This piece closes each end of a folding quadcopter's frame and carries two arms; 400 a year. From the midpoint between the arm hinges (x across, y into the frame, z up), the hinge axes stand at x ±52.5. Each has a 7 mm bush, and its arm's fork opens 14.9 mm and leaves 9 mm round the axis. Leads in a 7.4 mm high liner pass each axis at mid-height into the frame. An open arm's tail is clamped at y -6 by an M6 screw at x ±21.5, often undone. An open arm points outward and 36° toward -y; folded 110° from there, toward the frame, its back, 6.5 mm from the axis, needs a stop. Side plates lie at x ±42.5, with M3 holes at y 22 and 40, z ±7.25. A removable cover's M3 screws come down at x ±39, y 3, onto z 11. A lamp shines out at z -4; two M2 screws at x ±7.5, z 2.5 hold its board behind the piece. At the rear end a satellite receiver sits on z 11, on two M2.5 screws at x ±14, y -2.75. Each arm brings in 13 N m.

The 13 N m of each arm enters through a small knuckle, so I mill the whole piece from 7075-T6, with beam, knuckles and ears in one.

The beam is 22 mm high and 6.5 mm thick. Each knuckle has a 6 mm radius and is 13.5 mm tall, which leaves room in the fork for the bush's ends. A 7.6 mm slot passes the lead liner and leaves two lugs of about 3 mm, joined by the bush. The beam's slanted end face beside each knuckle meets the folded arm's back at 110°.

Ears 7 mm thick run back to y 44 and take four M3 screws a side. The latch and cover screws are undone often, so they go into steel inserts: M9 outside for the M6, M4.5 outside for the M3. A 17 x 3.6 mm window lets the lamp's light out.

CAD program (CadQuery, mm):

```python
"""Bulkhead. End of the frame: two slotted knuckles, threads for the inserts of latches and canopy, and ears for the side plates."""

import math
import cadquery as cq

PIVOT_X = 52.5
SWEEP = 36
FOLD = 110
ARM_OFFSET = 4.5
LEAD_IN = 0.3
M3_INSERT = (4.5, 6)
M6_INSERT = (9, 6)
ARM_ROOT = (22, 2.5)
ROOT_H = 22
BUSH_D = 7
KNUCKLE_R, KNUCKLE_H, KNUCKLE_GAP = 6, 13.5, 7.6
BEAM_T, BEAM_CHAMFER, EAR_X, EAR_Y = 6.5, 3, 35.5, (12, 44)
SLOT_X = EAR_X - 1  # floor of the slots for the wires
EAR_SCREWS, EAR_SCREW_Z, CORNER_SCREW = (22, 40), 7.25, (39, 3)
LIGHT_Z = -4
LIGHT_WINDOW = (17, 3.6)
LIGHT_SCREW = (7.5, 2.5)
LATCH_X = 21.5
FLANK = 44
SIDE_T = 1.5
INSIDE = FLANK - SIDE_T
GNSS_HOLES = 28
GNSS_THREAD = 6
SIDES = (-1, 1)


def tapped(spot, d, depth, pitch):
    """A blind thread down from spot, with the tap drill's hole three pitches deeper."""
    drill = d - pitch
    bottom = depth + 3 * pitch
    return (
        cq.Workplane("XZ", origin=spot)
        .polyline([(0, 0), (d / 2, 0), (d / 2, -depth), (drill / 2, -depth), (drill / 2, -bottom), (0, -bottom - 0.3 * drill)])
        .close()
        .revolve(360, (0, 0, 0), (0, 1, 0))
    )


PITCH = {2.5: 0.45}
BEAM_BACK = BEAM_T - KNUCKLE_R


def stop_face(y):
    """A point on the slanted face that a folded root lies against."""
    slant = math.radians(FOLD - SWEEP)
    return PIVOT_X - (ARM_ROOT[0] / 2 - ARM_OFFSET) / math.sin(slant) + y / math.tan(slant), y


STEP_CORNER = stop_face(BEAM_CHAMFER - KNUCKLE_R)
KNUCKLE_STEP = [stop_face(EAR_Y[0] + 2), STEP_CORNER, (STEP_CORNER[0] - BEAM_CHAMFER - 2, -KNUCKLE_R - 2), (PIVOT_X + 10, -KNUCKLE_R - 2), (PIVOT_X + 10, EAR_Y[0] + 2)]
EAR_HOLES = [(y, side * EAR_SCREW_Z) for y in EAR_SCREWS for side in SIDES]
GNSS_SCREW = (GNSS_HOLES / 2, BEAM_T / 2 - KNUCKLE_R)

half = ROOT_H / 2

# The +x side, from the middle of the beam to the knuckle
part = (
    cq.Workplane("XY", origin=(0, 0, -half))
    .moveTo(0, -KNUCKLE_R)
    .lineTo(PIVOT_X, -KNUCKLE_R)
    .threePointArc((PIVOT_X + KNUCKLE_R, 0), (PIVOT_X, KNUCKLE_R))
    .lineTo(*stop_face(KNUCKLE_R))
    .lineTo(*stop_face(EAR_Y[0]))
    .lineTo(INSIDE, EAR_Y[0])
    .lineTo(INSIDE, EAR_Y[1])
    .lineTo(EAR_X, EAR_Y[1])
    .lineTo(EAR_X, BEAM_BACK)
    .lineTo(0, BEAM_BACK)
    .close()
    .extrude(ROOT_H)
    .edges("|Z and >Y")
    .fillet(1)
)
for corner in (stop_face(KNUCKLE_R), (INSIDE, EAR_Y[0]), (EAR_X, BEAM_BACK)):
    part = part.edges(cq.selectors.NearestToPointSelector((*corner, 0))).fillet(3.1)

for level in (KNUCKLE_H / 2, -half):
    part = part.cut(
        cq.Workplane("XY", origin=(0, 0, level)).polyline(KNUCKLE_STEP).close().extrude(half - KNUCKLE_H / 2)
    )
part = part.cut(
    cq.Workplane("XY", origin=(SLOT_X, 0, 0)).box(40, 4 * EAR_Y[1], KNUCKLE_GAP, centered=(False, True, True))
)

part = (
    part.copyWorkplane(cq.Workplane("YZ", origin=(INSIDE, 0, 0)))
    .pushPoints(EAR_HOLES)
    .hole(3, INSIDE - EAR_X)
    .copyWorkplane(cq.Workplane("XY", origin=(0, 0, KNUCKLE_H / 2)))
    .pushPoints([(PIVOT_X, 0)])
    .cskHole(BUSH_D, BUSH_D + 2 * LEAD_IN, 90)
    .copyWorkplane(cq.Workplane("XY", origin=(0, 0, half)))
    .pushPoints([CORNER_SCREW])
    .hole(M3_INSERT[0], half)
    .cut(tapped((*GNSS_SCREW, half), 2.5, GNSS_THREAD, PITCH[2.5]))
    .copyWorkplane(cq.Workplane("XZ", origin=(0, -KNUCKLE_R, 0)))
    .pushPoints([(LATCH_X, 0)])
    .hole(M6_INSERT[0], BEAM_T)
    .copyWorkplane(cq.Workplane("XZ", origin=(0, -KNUCKLE_R, 0)))
    .pushPoints([LIGHT_SCREW])
    .hole(2, BEAM_T)
)

# Both sides, and the window for the light in the middle
part = part.mirror("YZ", union=True)
window = (
    cq.Workplane("XZ", origin=(0, BEAM_BACK, 0))
    .pushPoints([(0, LIGHT_Z)])
    .slot2D(*LIGHT_WINDOW)
    .extrude(BEAM_T)
)

result = part.cut(window)
```
